A ring light on a crawler's tilting phone mount is fed by a 3 mm cable that flexes with every tilt; this part must hold the cable still and cover the solder pads at the ring's lower edge. The ring is 60 mm across, and its board stands 0.4 mm over the mount's face, its lit band (56.5 mm) 1.0 mm. Measured from the ring's centre, M2 threads lie behind the face at x ±6 and y -33.5, -43.5 and -53.5, for M2 cap screws with 3.8 mm heads. The cable comes up along x 0. A screw head begins at x -17.7, the face ends at y -59, and in front 15 mm is free. The spot may reach 85 °C in dry air. The workshop builds 100 a year.

Small, warm and needed 100 times a year: I print it solid in ASA, which softens only near 100 °C, in 0.1 mm layers with the groove up.

The clamp is a bar 19 x 30 mm and 4 thick. Its groove is 3.2 mm wide but only 2.4 deep, so the 3 mm cable is squeezed by a fifth when the bar seats on the face. It is gripped over the clamp's length, and the pull of the tilt doesn't reach the solder. Above the groove 1.6 mm of material is left.

The upper end reaches 1.5 mm over the ring's edge, to y -28.5. There the underside is hollowed by 1.5 mm, on a radius of 30.4, which leaves 1.1 mm over the board for the solder.

Six screws press the bar down evenly on both sides of the cable. Their heads sink into 4.3 mm counterbores, 2 mm deep, flush with the front.

The part in FreeCAD (millimetres):

```python
"""Cable clamp. Covers the ring's solder pads and squeezes its cable against the mount's face."""

import FreeCAD as App
import Part
from FreeCAD import Vector

CLEAR = {2: 2.4, 3: 3.4, 4: 4.5}
SIDES = (-1, 1)
RING_D = 60
RING_T = 1.2
CLAMP_W, CLAMP_T, CLAMP_TOP, CLAMP_BOTTOM, CLAMP_HEAD = 19, 4, -28.5, -58.5, 2
CLAMP_HOLES = [(s * 6, -33.5 - k * 10) for s in SIDES for k in range(3)]
RING_CABLE_D = 3
CLAMP_GROOVE = 2.4  # squeezes the cable by a fifth

clamp = Part.makeBox(CLAMP_W, CLAMP_TOP - CLAMP_BOTTOM, CLAMP_T, Vector(-CLAMP_W / 2, CLAMP_BOTTOM, 0))
clamp = clamp.cut(Part.makeCylinder(RING_D / 2 + 0.4, RING_T + 0.3))
groove_w = RING_CABLE_D + 0.2
clamp = clamp.cut(Part.makeBox(groove_w, -2 * CLAMP_BOTTOM, CLAMP_GROOVE, Vector(-groove_w / 2, CLAMP_BOTTOM, 0)))
for x, y in CLAMP_HOLES:
    clamp = clamp.cut(Part.makeCylinder(CLEAR[2] / 2, CLAMP_T + 2, Vector(x, y, -1)))
    clamp = clamp.cut(Part.makeCylinder(2.15, CLAMP_HEAD + 1, Vector(x, y, CLAMP_T - CLAMP_HEAD)))

result = clamp.removeSplitter()
Part.show(result)
```
